When a dredging robot's lip hits a kerb, a buffered rocker yields, and this is the pin that the rocker swings on. Two fixed plates, 9.53 mm thick with 20 mm reamed holes, have their inner faces 30 mm either side of the middle; between them run two greased bronze bushes of 20.03 mm bore, which bear from 8 to 27 mm out. The strike puts 26 kN across the pin, half on each bush; 30 mm caps close the plates' outer faces and need an M8 thread to pull on. It works in silty fresh water, must be removable on site, and 60 are made a year.

Bending decides. Each bush puts 13 kN about 17 mm from the middle of its plate. A 19.92 mm bar has a section modulus of 776 mm³, so the stress is 13,000 × 17 / 776 = 285 MPa. Soft 316 yields near 205 MPa, so the bar must be ordered cold-drawn, with at least 350 MPa. I accept that condition because 316 doesn't rust in the greased joint.

The diameter leaves 0.11 mm in the bushes and 0.08 mm in the plates, so the pin pushes out by hand.

At 78.9 mm long it ends 0.1 mm inside each outer face. The caps therefore seat on the plates and not on the pin. Each end is tapped M8, 20 mm deep, and has a 1 mm chamfer that helps it past the bushes' seals.

The model, in build123d:

```python
"""Rocker pin."""

from collections import namedtuple
from build123d import *

T10 = 9.53
PITCH = {3: 0.5, 4: 0.7, 5: 0.8, 6: 1.0, 8: 1.25, 10: 1.5, 12: 1.75}
AXLE_D = 19.92
CHEEK_X = 30
Z = Vector(0, 0, 1)
UP = (Align.CENTER, Align.CENTER, Align.MIN)
Bore = namedtuple("Bore", "at along d depth kind pitch", defaults=("drill", None))  # kind: drill, ream, tap, blind (a blind thread)


def place(origin, z=Z, x=None):
    return Location(Plane(origin=origin, x_dir=x, z_dir=z))


def tap_drill(d, pitch=None):
    return round(d - (pitch or PITCH[d]) + 0.01, 1)


def pilot_depth(d, depth):
    return depth + 2 * PITCH[d]


def bore(holes):
    """Drills, reams and taps the part that is being built."""
    for h in holes:
        with Locations(place(h.at, h.along)):
            Cylinder(h.d / 2, h.depth, align=UP, mode=Mode.SUBTRACT)
            if h.kind == "blind":
                Cylinder(tap_drill(h.d) / 2, pilot_depth(h.d, h.depth), align=UP, mode=Mode.SUBTRACT)


def outline(points, plane=Plane.XY):
    with BuildSketch(plane) as sketch:
        Polygon(*points, align=None)
    return sketch.sketch


def rod(d, start, end, c=1):
    return [(0, start), (d / 2 - c, start), (d / 2, start + c), (d / 2, end - c), (d / 2 - c, end), (0, end)]


def tapped_ends(start, end, d=8, depth=20):
    return [Bore((0, 0, start), Z, d, depth, "blind"), Bore((0, 0, end), -Z, d, depth, "blind")]


ROCKER_PIN_END = CHEEK_X + T10 - 0.1
ROCKER_AXLE = rod(AXLE_D, -ROCKER_PIN_END, ROCKER_PIN_END)
profile = ROCKER_AXLE
holes = tapped_ends(-ROCKER_PIN_END, ROCKER_PIN_END)

with BuildPart() as p:
    revolve(outline(profile, Plane.XZ), Axis.Z)
    bore(holes)

result = p.part
```
